A robot joint is stopped by a pin that rises into the way of a toothed disc on the motor shaft. We need that disc, 9,000 a year.

The shaft is 25 mm across and turns at up to 3,030 rpm. The disc sits loose on it, clamped with 400 N between a wave spring (25.4 to 31 mm across) and a flat shim (35 mm across), and must slip between them at about 1.9 Nm. The pin is 9 mm across, with its centre 26 mm from the axis and a 0.3 mm chamfer on its edge. Under the disc it is pushed up with 0.7 N; pin and rod weigh 4.4 g. It must catch even at full speed. From standstill, the shaft may make a quarter turn at most before it is caught. Friction faces run in MoS2 paste.

The number of points settles this part. The tips reach 23.5 mm from the axis, 2 mm over the pin's inner edge. Pin and tip together then block 23.5° at each point.

With four points, 66.5° stay open, which pass in 3.7 ms at 3,030 rpm. In that time 0.7 N lifts 4.4 g by about 1 mm, well past the 0.3 mm chamfer. Six points would leave 2 ms and 0.3 mm, and the chamfer would throw the pin back. Fewer than four would exceed the quarter turn.

The roots lie at 17.5 mm, clear of the pin by 4 mm and level with the shim's edge, so the shim bears fully. The 25.2 mm bore lets the disc turn on the shaft when it slips.

It is a flat profile, stamped from 1.52 mm C45 and hardened, because the flanks take the pin's blows.

The part in build123d (millimetres):

```python
"""Large brake star."""

import math
from build123d import *

SHOULDER_OFFSET = 135.85
WRIST_STEP = 94.65
SEAT_PLAY = 0.012
BUSH_FLANGE = 0.8
RELIEF_W = 1.1
SEAL_STEP = 1
PIN_D = 9
PIN_SUNK = 2
STAR_LIFT, STAR_T, SHIM_T = 7.7, 1.52, 0.5
STAR_POINTS, STAR_TIP_W, STAR_FLANK = 4, 2.5, 30  # few points, so that the pin rises between two at full speed; a flank's span in degrees
PRELOAD_FITTED = 1
MAGNET_H = 5
OPTICAL_H, OPTICAL_GAP = 1, 0.75  # the motor encoder's chip, and its gap to the disc
POST_H = 12
PLATE_T = 3
PLATE_BOSS_H = 3
BOARD_T = 1.6
POST_PILOT = 1.2
BRIDGE_T = 3


class Large:
    """Base, shoulder and elbow: gear size 25."""
    name = "Large"
    r, port, rim, gap, wall = 58, 67, 3.5, 5, 3
    out = SHOULDER_OFFSET - port
    seam, slope, crown, crown_slope, lid_edge = 35.5, 23, 61, 10, 11
    lid_r, standoffs = 50, {45: 30, 315: 30, 135: 18, 225: 18}  # angle: length
    bolt, bolt_l, bolt_r, bolt_steps, thread_l = 4, 12, 51.5, 12, 9
    hex_af, hex_h, washer_d, washer_t, align_l = 7, 2.8, 8, 0.8, 16
    keyhole, twist, spigot_r, spigot_bore, rib_w, port_floor = 8.6, 11, 46.5, 43.5, 8, 26
    gear_r, seat_z, shoulder_t, ring_h, brim_t = 55, -22, 6.5, 18, 3
    spline_r, spline_z, spline_h, cup_r, race_r = 42.5, -55, 13, 30.7, 42
    gear_bolt_r, gear_bolts, gear_bolt_l, out_bolt_r, out_bolts, out_bolt_l, out_grip = 51, 12, 25, 38.5, 16, 16, 8
    hub_r, seal_w, input_seal_r, cover_r, cover_t = 45, 7, 21, 46.5, 1.5
    cam_r, cam_lift, cam_w = 24, 0.3, 9
    stator_r, rotor_r, rotor_seat, stack_z, stack_h, turns_h, front_turns_h = 42.5, 24.5, 15, -15, 20, 6, 4.5
    can_r, room_r, back_z, back_t = 45.5, 53.2, 16, 4
    bearing, journal, inner_ring, bearing_r, bearing_w, lip_t = "6805", 12.5, 14.4, 18.5, 7, 1.5
    shaft_r, shaft_bore, axle_r, axle_bore = 14, 9.5, 9, 7
    clip_t, groove_r, groove_w, shim_r = 1.2, 11.95, 1.3, 17.5  # DIN 471 and DIN 988
    star_newtons, preload_newtons = 400, 50  # with MoS2 paste, friction 0.16, the brake slips at 190 Nm on the output
    wave_turns, wave_strip, wave_free, wave_fitted, preload_waves, preload_strip = 5, 0.4, 5, 3, 4, 0.38
    pin_at, leads_at, way_at, stage_angle = (26, 120), (38, 255), (47, 0), 290  # radius and angle
    post_r, post_angles, post_d, post_pilot, post_screw, post_screw_l = 41, (90, 210, 330), 8.6, 7, 3, 16
    dowel_r, dowel_angles, bundle_r = 46, (165, 345), 2.2
    plate_r, board_r, disc_r, magnet_r, land = 53.3, 51, 16, 14, (22, 36, 22)  # land: from, to, width
    slot, leads_w, way_w, star_root, motor_socket_r = (13, 6.5), 9, 13, 17.5, 42.5
    sockets = {"axle power": (22, -10, 90), "port power": (29, 19, 0), "axle bus": (21, 6, 90), "port bus": (41, 13, 0), "brake": (-28, 13, 60), "wrist power": (13, 18, 0)}  # x, y, angle
    arch, motor_leads, brake_leads = 56, ("AWG16", 11.1, 2.6, 58, (33, 48)), 20  # leads: size, amps, pitch, length, radius and level of their bow
    gear_size, rated, peak, motor = 25, 100, 150, "48 V 450 W, 0.127 Nm/A"
    grams = {"stator": 620, "rotor": 175, "flexspline": 150, "wave generator": 130, "circular spline": 240, "crossed roller outer ring": 420, "crossed roller inner ring": 320}


class Small:
    """The three wrists: gear size 14."""
    name = "Small"
    r, port, rim, gap, wall = 37.5, 45.5, 3, 4, 2.5
    out = WRIST_STEP - port
    seam, slope, crown, crown_slope, lid_edge = 24.5, 22, 55, 0, 7
    lid_r, standoffs = 29.5, {60: 25, 180: 25, 300: 25}
    bolt, bolt_l, bolt_r, bolt_steps, thread_l = 3, 10, 32, 10, 7.5
    hex_af, hex_h, washer_d, washer_t, align_l = 5.5, 2, 6, 0.5, 12
    keyhole, twist, spigot_r, spigot_bore, rib_w, port_floor = 6.8, 14, 28, 25.5, 6.5, 17
    gear_r, seat_z, shoulder_t, ring_h, brim_t = 35, -15.5, 5.5, 14.5, 2.5
    spline_r, spline_z, spline_h, cup_r, race_r = 25, -39, 8, 17, 25
    gear_bolt_r, gear_bolts, gear_bolt_l, out_bolt_r, out_bolts, out_bolt_l, out_grip = 32, 8, 20, 22, 8, 12, 6.5
    hub_r, seal_w, input_seal_r, cover_r, cover_t = 27.5, 5, 14, 29, 1.2
    cam_r, cam_lift, cam_w = 13.5, 0.17, 6
    stator_r, rotor_r, rotor_seat, stack_z, stack_h, turns_h, front_turns_h = 25, 14.5, 10, -11, 12, 4, 2.5
    can_r, room_r, back_z, back_t = 27.8, 33, 9.5, 3.5
    bearing, journal, inner_ring, bearing_r, bearing_w, lip_t = "6803", 8.5, 9.95, 13, 5, 1.5
    shaft_r, shaft_bore, axle_r, axle_bore = 9.5, 6.75, 6.3, 5
    clip_t, groove_r, groove_w, shim_r = 1, 8.1, 1.1, 12  # DIN 471 and DIN 988
    star_newtons, preload_newtons = 80, 30  # with MoS2 paste, friction 0.16, the brake slips at 26 Nm on the output
    wave_turns, wave_strip, wave_free, wave_fitted, preload_waves, preload_strip = 2, 0.25, 3.4, 2, 3, 0.3
    pin_at, leads_at, way_at, stage_angle = (20.5, 140), (21, 280), (28.5, 0), 238
    post_r, post_angles, post_d, post_pilot, post_screw, post_screw_l = 23.5, (80, 200, 320), 7.1, 5.5, 2.5, 12
    dowel_r, dowel_angles, bundle_r = 29, (164, 322), 1.7
    plate_r, board_r, disc_r, magnet_r, land = 33, 33, 12, 9.5, (16, 24.5, 13)
    slot, leads_w, way_w, star_root, motor_socket_r = (9.5, 5), 7, 9, 13.5, 28.2
    sockets = {"axle power": (8, 15, 150), "port power": (23.5, 13, 120), "axle bus": (17, 4.5, 90), "port bus": (26, -12, 0), "brake": (-6.5, 25.5, 15)}
    arch, motor_leads, brake_leads = 49, ("AWG22", 2, 1.6, 60, (23, 49)), 18
    gear_size, rated, peak, motor = 14, 11, 28, "48 V 90 W, 0.09 Nm/A"
    grams = {"stator": 140, "rotor": 32, "flexspline": 42, "wave generator": 24, "circular spline": 56, "crossed roller outer ring": 160, "crossed roller inner ring": 95}


for s in (Large, Small):  # levels along a module's axis, from the output face to the magnet ring
    s.face_z = -s.out
    s.rim_z = s.face_z + s.rim
    s.mouth_z = s.rim_z + s.gap
    s.hub_z = s.spline_z + 3
    s.front_bearing_z = s.spline_z - 0.5 - s.bearing_w
    s.preload_z = s.front_bearing_z - PRELOAD_FITTED
    s.cam_z = s.spline_z + 1.5
    s.ring_z = s.seat_z - s.ring_h
    s.shoulder_z = s.seat_z + s.shoulder_t
    s.stack_top = s.stack_z + s.stack_h
    s.rear_bearing_z = s.back_z - s.lip_t - s.bearing_w
    s.star_z = s.back_z + STAR_LIFT
    s.collar_z, s.clip_z = s.star_z - s.wave_fitted, s.star_z + STAR_T + SHIM_T
    s.plate_z = s.back_z + POST_H
    s.deck_z = s.plate_z + PLATE_T
    s.board_z = s.deck_z + PLATE_BOSS_H
    s.disc_z, s.shaft_top = s.board_z - 5.5, s.board_z - OPTICAL_H - OPTICAL_GAP
    s.magnet_z = s.board_z + BOARD_T + BUSH_FLANGE + 0.3
    s.axle_top = s.magnet_z + MAGNET_H
    s.bridge_z = s.axle_top + 1 + BRIDGE_T
    s.pin_z, s.post_z = s.back_z - PIN_SUNK, s.plate_z + POST_PILOT
    s.seal_r, s.track_r = s.gear_r + SEAL_STEP, s.rotor_seat + 1
    s.disc_seat, s.magnet_seat, s.axle_seat = s.journal - 0.5, s.axle_r - 0.3, s.axle_r + 0.2
    s.bearing_seat = s.bearing_r + SEAT_PLAY
    s.reliefs = (s.front_bearing_z + s.bearing_w - RELIEF_W, s.rear_bearing_z)
    s.star_tip = s.pin_at[0] - PIN_D / 2 + 2
    s.rib_angles = [k * 360 / s.bolt_steps for k in range(s.bolt_steps)]
    s.bolt_angles = [a for a in s.rib_angles if a % 180]
    s.gear_angles = [(k + 0.5) * 360 / s.gear_bolts for k in range(s.gear_bolts)]
    s.out_angles = [(k + 0.5) * 360 / s.out_bolts for k in range(s.out_bolts)]


def polar(r, angle, z=0):
    return (r * math.cos(math.radians(angle)), r * math.sin(math.radians(angle)), z)


def star_arcs(s):
    """The hollows between the star's points: a tip's corner, start, middle and end of the round root, and the next tip's corner. The first lies on +x."""
    step = 360 / STAR_POINTS
    tip, root = step / 2 - math.degrees(STAR_TIP_W / 2 / s.star_tip), step / 2 - STAR_FLANK
    hollow = ((s.star_tip, -tip), (s.star_root, -root), (s.star_root, 0), (s.star_root, root), (s.star_tip, tip))
    return [[polar(r, k * step + angle)[:2] for r, angle in hollow] for k in range(STAR_POINTS)]


def star_bore(s):
    return s.journal + 0.1


s = Large

arcs = star_arcs(s)
with BuildPart() as part:
    with BuildSketch():
        with BuildLine():
            for before, arc in zip(arcs[-1:] + arcs, arcs):
                Line(before[-1], arc[0])
                root = ThreePointArc(*arc[1:-1])
                TangentArc(root @ 0, arc[0], tangent=-(root % 0))
                TangentArc(root @ 1, arc[-1], tangent=root % 1)
        make_face()
        Circle(star_bore(s), mode=Mode.SUBTRACT)
    extrude(amount=STAR_T)

result = part.part
```
